The rover's instruments stand on a mast that folds aft for the trailer. Design its tube; we need 20 a year.

Heights count from the tube's lower end, 372 mm above the ground. An 8 mm pivot bolt crosses sideways at 126 mm. An 8 mm locking stud enters from the left at 27 mm when the mast is upright, and from the right at 81 mm when it is folded.

Brackets and clamps for a 32 mm round grip the mast from 232 mm up to 871 mm. A cap with a camera closes the top; the camera must look out at least 1.1 m above the ground. The cap, and a bonded liner round the pivot, are made to suit your bore.

Mast and equipment weigh about 9.5 kg, centred 430 mm above the pivot, and shocks reach 3 g. It is often under sea water.

The clamps fix the outside at 32 mm, which leaves the wall and the length to choose.

At 3 g the moment at the pivot is 9.5 × 29.4 × 0.43 = 120 N m. I try drawn 6061-T6 tube with a 2 mm wall. Bent sideways, where the pivot holes cut the most stressed fibres, its section modulus is about 850 mm³. That gives 141 MPa even without the liner, half of the 276 MPa yield.

The length is 896 mm. It puts the top 25 mm above the highest clamp and 1,268 mm above the ground, so the camera is high enough.

The tube is sawn and cross-drilled, with no other machining. All holes are 8.5 mm, for easy entry of bolt and stud. The pivot hole goes through both walls. The two lock holes go through one wall each, on opposite sides, because the stud comes from the left for driving and from the right for transport.

The model, in FreeCAD:

```python
"""Mast tube."""

import FreeCAD as App
import Part
from FreeCAD import Vector

MAST_D = 32
MAST_WALL = 2
MAST_Z = (372, 1268)
PIVOT_Z, LOCK_Z, FOLDED_LOCK = 498, 399, 45
HEEL_HOLE = 8.5
X = Vector(1, 0, 0)
OVER = 1  # the drills start and end this far beyond the hole


def holes(points, out, d, depth):
    """Holes, or threads right through, from a face that looks along out."""
    return [Part.makeCylinder(d / 2, depth + 2 * OVER, p + out * OVER, out * -1) for p in points]


def heel_holes():
    """The pivot, and the holes in which the knob's stud pins the mast upright and, from the other side, folded."""
    return (
        holes([Vector(MAST_D / 2, 0, PIVOT_Z - MAST_Z[0])], X, HEEL_HOLE, MAST_D)
        + holes([Vector(MAST_D / 2, 0, LOCK_Z - MAST_Z[0])], X, HEEL_HOLE, MAST_D / 2)
        + holes([Vector(-MAST_D / 2, 0, PIVOT_Z - FOLDED_LOCK - MAST_Z[0])], X * -1, HEEL_HOLE, MAST_D / 2)
    )


def make_mast_tube():
    length = MAST_Z[1] - MAST_Z[0]
    tube = Part.makeCylinder(MAST_D / 2, length)
    tube = tube.cut(Part.makeCylinder(MAST_D / 2 - MAST_WALL, length))
    return tube.cut(heel_holes())


result = make_mast_tube()
Part.show(result)
```
